A camera quadcopter has a 30 x 70 mm hatch in its roof, over the autopilot's sockets, and this piece shields the plugs there from knocks while leaving some of them in view. It stands 10 mm above the roof on four 5 mm posts tapped M2.5, at the corners of a 43 x 90 mm rectangle centred on the hatch, with the long side fore and aft. It carries no equipment; when the arms are folded, two motors of 44.5 mm diameter stand at its level, centred 47 mm to each side and 61.5 mm forward of the hatch's centre, and 2,000 pieces a year are needed.

With no load but the odd knock, a flat plate is enough. I rout it from 1.5 mm phenolic laminate, which cannot short a plug that it touches.

The plate is 42 mm wide over the hatch, 6 mm more than the opening on each side. At the corners it grows into rounded lobes that reach 4 mm past the screw centres, giving 51 x 98 mm overall. With 2.7 mm holes this leaves about 2.6 mm of material round each screw. The front lobes still pass the folded motors with about 4 mm to spare.

Six windows show some of the plugs and save weight: four panes and two triangles. Between them stay an 8 mm rib along the middle, a 26 mm band across it, and diagonal bars about 5 mm wide that run out towards the posts. The outer rims are 4 mm wide. Four screws release the whole piece when the sockets have to be reached.

The model, in build123d:

```python
"""Deck."""

from build123d import *

PLATE_T = 1.5
CLEAR_M25 = 2.7
CUT_R = 0.8  # used only where no radius is given; here the windows have 1 mm and the outline its own radii
DECK_HOLES = (43, 90)
DECK_HALF = 21
DECK_END = 42
DECK_LOBE = 4
DECK_PANE = [(4, 13), (17, 13), (17, 33), (4, 25)]
DECK_GABLE = [(0, 28), (15, 38), (-15, 38)]


def rounded(corners, radius=CUT_R):
    """A polygon of (x, y) or (x, y, radius) with every corner rounded."""
    with BuildSketch(mode=Mode.PRIVATE) as shape:
        Polygon(*[c[:2] for c in corners], align=None)
        for c in corners:
            fillet(shape.vertices().sort_by_distance((c[0], c[1], 0))[0], c[2] if len(c) > 2 else radius)
    face = shape.sketch.face()
    return face if face.normal_at().Z > 0 else -face


def mirrored(corners):
    return [(-c[0], *c[1:]) for c in reversed(corners)]


def shifted(corners, y, way=1):
    return [(c[0], y + way * c[1], *c[2:]) for c in corners]


x, y = DECK_HOLES[0] / 2, DECK_HOLES[1] / 2
corner = [(DECK_HALF, y - 10, 6), (x + DECK_LOBE, y - 4, 4), (x + DECK_LOBE, y + DECK_LOBE, 3.9), (x - 4, y + DECK_LOBE, 4), (x - 10, DECK_END, 6)]
side = shifted(corner, 0, -1)[::-1] + corner
with BuildPart() as deck:
    with BuildSketch():
        add(rounded(side + mirrored(side)))
        for way in (1, -1):
            for window in (DECK_PANE, mirrored(DECK_PANE), DECK_GABLE):
                add(rounded(shifted(window, 0, way), 1), mode=Mode.SUBTRACT)
        with GridLocations(*DECK_HOLES, 2, 2):
            Circle(CLEAR_M25 / 2, mode=Mode.SUBTRACT)
    extrude(amount=PLATE_T)

result = deck.part
```
